Five contacts sit in the nose of a charging plug. When the plug is pushed into a car, the pins press them backward. This part holds them in.

Datum: the end face of a 7 mm central post, on the nose's axis, y up.

- All contact bodies end level with the post. Thinner crimp barrels continue behind them:
  - two at (±7.85, 6.8): body 7.5 mm, barrel 6.2
  - one at (0, −10.6): body 6.5, barrel 5.2
  - two at (±10.65, −5.6): body 5, barrel 2.8
- The wires are already crimped on when this part goes in, so it cannot be threaded over them.
- The cup round it is 31 mm across and 15 mm deep from the datum.
- The post is piloted for a 2.9 mm screw with a 5.5 mm head.
- Push: 100 N in all. Mains voltage between contacts, flame-retardant.
- 20,000 a year.

Because the wires are already on, closed holes are ruled out. The retainer is a star-shaped plate with five slots open at its rim. It goes in between the wires and then drops onto the contacts.

The slots are 6.6, 5.6 and 3.2 mm wide, 0.4 mm more than the barrels. The contact bodies are wider, so the plate overlaps them by 0.45 mm a side at the three large contacts and 0.9 mm at the small ones.

Glass-filled nylon V0 insulates, does not feed a flame and is stiff enough at 3 mm thick. The plate is 30.6 mm across, 0.2 mm clear of the cup a side. The slots stop about 7 mm or more from the centre, which leaves a solid hub round the 3.2 mm screw hole. One screw clamps that hub to the post.

It is moulded with its front face on the parting and 1° of draft.

CAD program (CadQuery, mm):

```python
"""Retainer. The end face of the post is at z = 11, and z runs back toward the wires."""

import math

import cadquery as cq

SEAL_END = 11
RETAINER_END = 14
CUP = 31
CONTACTS = {  # pins and places to SAE J1772; earth mates first and the signals last
    "power": dict(at=[(-7.85, 6.8), (7.85, 6.8)], pin=3.6, tube=10.4, tip=-27, band=4.5, seat=10, socket=6, body=7.5, crimp=6.2, wire=4.3, core=5.7),
    "earth": dict(at=[(0, -10.6)], pin=2.8, tube=9.5, tip=-29, band=3.7, seat=10, socket=5, body=6.5, crimp=5.2, wire=3.5, core=4.9),
    "signal": dict(at=[(-10.65, -5.6), (10.65, -5.6)], pin=1.5, tube=7.1, tip=-23, band=2.4, seat=7, socket=3.4, body=5, crimp=2.8, wire=1.5, core=2.4)}


def level(z):
    return cq.Workplane("XY", origin=(0, 0, z))


height = RETAINER_END - SEAL_END
retainer = level(SEAL_END).circle(CUP / 2 - 0.2).extrude(height, taper=1)
for c in CONTACTS.values():
    width = c["crimp"] + 0.4
    for x, y in c["at"]:
        slot = (
            level(SEAL_END)
            .moveTo(2 * x, 2 * y)
            .slot2D(2 * math.hypot(x, y) + width, width, math.degrees(math.atan2(y, x)))
            .extrude(height, taper=-1)
        )
        retainer = retainer.cut(slot)
retainer = retainer.cut(level(SEAL_END).circle(1.6).extrude(height, taper=-1))

result = retainer
```
